- The neck of a robot's cabinet is a ring of two bent aluminium halves, 1.5 mm thick and 40 mm high. They meet on the two flat long sides with a 0.6 mm gap.
- This piece joins the halves at one such seam from behind and keeps their faces flush.
- Nothing may show from outside, nor stand past the upper or lower edge.
- Load: up to 200 N across the seam while the ring is lifted over the frame; none afterwards.
- Behind the seam there is at least 20 mm of room to any fixed part. At one of the two seams a 3 mm cable, laid later, runs down 9 mm behind the ring.
- 100 a year.

With no screw heads allowed outside, the joint is glued, and the piece only has to be a flat backing of the same aluminium as the ring.

At 60 mm long it laps each half by almost 30 mm. The glue stops 5 mm short of the seam, or it would squeeze out through the gap. With 36 mm of height that leaves almost 900 mm² of glue on each side, so 200 N is a shear of 0.2 MPa. The height leaves 2 mm free above and below, so squeezed-out glue stays behind the ring there too.

Bare metal would show through the gap as a line 0.6 mm wide. So a band 10 mm wide down the middle of the front, where no glue goes, is painted in the ring's colour after tumbling. The rest of the front is masked, and the glue holds on bare metal.

The thickness is the ring's own 1.5 mm, enough to hold the two faces flush. Corners have a 3 mm radius, and the piece is tumbled after laser cutting, because hands reach in here when cables are laid.

The part in FreeCAD (millimetres):

```python
"""Neck splice."""

import FreeCAD as App
import Part
from FreeCAD import Vector

BASE_TOP = 200
NECK_T = 1.5
NECK_Z = (BASE_TOP + 2.5, 242.5)


def panel(length, width, r, thickness):
    box = Part.makeBox(length, width, thickness, Vector(-length / 2, -width / 2, 0))
    corners = [e for e in box.Edges if abs(e.CenterOfMass.z - thickness / 2) < 1e-6]
    return box.makeFillet(r, corners)


def make_neck_splice():
    """Its front, z = 0, has a band 10 wide across its middle in the ring's paint, which shows through the seam."""
    return panel(60, NECK_Z[1] - NECK_Z[0] - 4, 3, NECK_T)


result = make_neck_splice()
Part.show(result)
```
